At each end of a pool robot's brush, a shaft turns at about 80 rpm in sandy, chlorinated water and needs a plain bearing. The acetal shaft is 16 mm across at its shoulder, which is a gear at one end of the brush and a flange at the other, and narrows inward by 0.6 degrees a side. The ASA housing has a face 2 mm inward of that shoulder; from there its bore runs 16 mm deep, 21 mm wide at the mouth and 20.6 mm at the end. That face is 25.6 mm across, and two slots, 3 mm wide and 3.3 mm deep, cross it from the bore out through the rim. Expect 25 N radially in normal running and 110 N if the brush jams. Yearly need: 60,000.

Acetal running on ASA would wear the housing, which is the dear part. A separate bush takes the wear. I mould it in HDPE, which runs wet without grease, takes up no water and lets grit bed in.

The load is light: 25 N over 16 x 16 mm is 0.1 MPa, and 0.4 MPa in a jam. At 80 rpm the surface moves at 0.07 m/s, so heat is no concern.

The bore follows the shaft's taper with about 0.3 mm of play, enough for fine sand to wash through. The outside has its own draft and drops into the housing with 0.2 mm a side, so it needs no press. Two keys, 2.7 mm wide and 3 mm deep, lie in the housing's slots and stop it from turning there.

A flange of 27 mm, 1.7 mm thick, fills the 2 mm between housing and shoulder. It takes the shaft's inward thrust (outward, the shaft bears on the robot's side plate), and the shoulder keeps the bush in. The flange also gives the mould its gate, away from the running surface.

The model, in build123d:

```python
"""Brush bush."""

import math
from functools import cache
from build123d import *

DRAFT = 0.6
SLOPE = math.tan(math.radians(DRAFT))
BUSH_FLANGE = 1.7
PLAY = 0.3
NOSE_X = 125
JOURNAL_D = 16
BRUSH_BUSH_D = 21
BRUSH_FLANGE_R = 13.5
NOSE_BOSS_X = 141
BUSH_KEY = 3


def polygon(points, plane=Plane.XY):
    """A face that looks along the plane's normal."""
    clockwise = sum((b[0] - a[0]) * (b[1] + a[1]) for a, b in zip(points, [*points[1:], points[0]])) > 0
    return Face(Wire.make_polygon([plane.from_local_coords(p) for p in (points[::-1] if clockwise else points)]))


def prism(face, height, draft=DRAFT):
    """A level face raised (or sunk, if height is negative); it narrows toward its far end."""
    face = face if face.normal_at().Z * height > 0 else -face
    return Solid.extrude_taper(face, (0, 0, height), draft) if draft else Solid.extrude(face, (0, 0, height))


def block(x0, x1, y0, y1, z0, z1, draft=DRAFT):
    """A rib or pocket from its root at z0 to its tip at z1."""
    return prism(polygon([(x0, y0), (x1, y0), (x1, y1), (x0, y1)], Plane.XY.offset(z0)), z1 - z0, draft)


def ring(*profile):
    """A solid of revolution about z from (radius, height) corners."""
    return Solid.revolve(polygon(profile, Plane.XZ), 360, Axis.Z)


def around(solid, count, start=0):
    return [solid.rotate(Axis.Z, start + 360 * k / count) for k in range(count)]


@cache
def make_brush_bush():
    long, r, bore = NOSE_BOSS_X - NOSE_X, (BRUSH_BUSH_D - 0.8) / 2 + SLOPE, JOURNAL_D / 2 + PLAY / 2
    with BuildPart() as bush:  # captive behind the shaft's shoulder; the origin is on the housing's face, and z points to that shoulder
        add(ring((bore - SLOPE * long, -long), (r - 0.4, -long), (r, 0.5 - long), (r + SLOPE * long, 0), (BRUSH_FLANGE_R, 0), (BRUSH_FLANGE_R, BUSH_FLANGE), (bore + 0.5, BUSH_FLANGE), (bore, BUSH_FLANGE - 0.5)))
        add(around(block(r - 0.5, BRUSH_FLANGE_R - 1, 0.15 - BUSH_KEY / 2, BUSH_KEY / 2 - 0.15, 0.5, -BUSH_KEY), 2))
    return bush.part


result = make_brush_bush()
```
